- Keeps a turning nozzle on a pump's outlet and limits its turn to 60° each way.
- Datum: the nozzle's axis, and the line through two mounting bosses under it.
- Bosses: 22 mm to each side, ending 42 mm below the axis, with pilot holes for ST3.5 screws.
- Nozzle: 40.5 mm outer radius, 2.4 mm wall at the slot. A slot 6.5 mm wide runs round its underside, centred 27 mm along from the bosses, and ends 64.5° to each side of the bottom. The pump's duct, on which the nozzle turns, lies inside it, with 37.8 mm outer radius at the slot.
- A spring leaf, 1.6 mm thick, lies on the bosses under the same screws. Its head spans both bosses. Its tongue is 14 mm wide and ends 21 mm along from the bosses' line, and its tip dips by 1.2 mm.
- With the mouth blocked, 0.1 bar pushes the nozzle out with 52 N.
- Wet, turned by hand.
- 40,000 a year.

One peg in the slot does both jobs. At the slot's depth a 6 mm peg takes up 4.5° to each side, which turns the slot's 64.5° into 60°. It also leaves 0.5 mm of play in the 6.5 mm width.

The plate lies under the leaf, 43.6 mm below the axis, so the peg has to bridge 3.1 mm before it meets the nozzle. It is 5 mm high and ends 0.5 mm short of the wall's inside, so that it clears the duct behind the slot by 0.8 mm. The 52 N act about 4 mm up and bend its root with 210 N mm, about 10 MPa. Acetal carries that and slides well on the slot's edge.

The plate is 3.5 mm thick and tapers from the screws toward the peg. A window 16 mm wide gives the leaf room to dip. The peg is cored from below with a 2.8 mm hole, which keeps its wall near 1.6 mm and avoids a sink mark.

The model, in OpenSCAD:

```openscad
// Nozzle keeper. Its peg runs in the nozzle's slot: it holds the nozzle in and ends its turn.
// z = 0 is the plate's upper face, 43.6 mm below the nozzle's axis; y runs from the bosses' line toward the slot.

$fn = 96;

DRAFT = 0.7;
CLEAR = 3.9;
DUCT_PART = 123;
KEEPER_X = 22;
KEEPER_Y = -42;
KEEPER_T = 3.5;
LEAF_T = 1.6;
LEAF_W = 14;
NOZZLE_R = 40.5;
NOZZLE_T = 2.2;
SLOT_AT = 150;
PEG_D = 6;

eps = 0.01;

peg = SLOT_AT - DUCT_PART;
peg_h = LEAF_T - KEEPER_Y - NOZZLE_R + NOZZLE_T - 0.3;
half = [[KEEPER_X + 4.5, -4.5], [KEEPER_X + 4.5, 5], [14, peg + 4.5]];

// Rounds the outer corners of a 2D shape.
module rounded(r) {
    offset(r = r) offset(delta = -r) children();
}

module oblong(x0, x1, y0, y1, r) {
    rounded(r) translate([x0, y0]) square([x1 - x0, y1 - y0]);
}

// A drafted boss or core pin, d across at its tip.
module post(d, root, tip, draft = DRAFT) {
    translate([0, 0, root])
        cylinder(h = tip - root, r1 = d / 2 + (tip - root) * tan(draft), r2 = d / 2);
}

module keeper() {
    difference() {
        union() {
            translate([0, 0, -KEEPER_T])
                linear_extrude(KEEPER_T)
                    rounded(3)
                        polygon(concat(half, [for (i = [2:-1:0]) [-half[i][0], half[i][1]]]));
            translate([0, peg, 0])
                post(PEG_D, -eps, peg_h);
        }
        translate([0, 0, -KEEPER_T - eps])
            linear_extrude(KEEPER_T + 2 * eps)
                oblong(-LEAF_W / 2 - 1, LEAF_W / 2 + 1, 4, peg - 5, r = 1);
        translate([0, peg, 0])
            post(PEG_D - 3.2, -KEEPER_T - eps, 3);
        for (x = [-KEEPER_X, KEEPER_X])
            translate([x, 0, -KEEPER_T - eps])
                cylinder(h = KEEPER_T + 2 * eps, d = CLEAR);
    }
}

keeper();
```
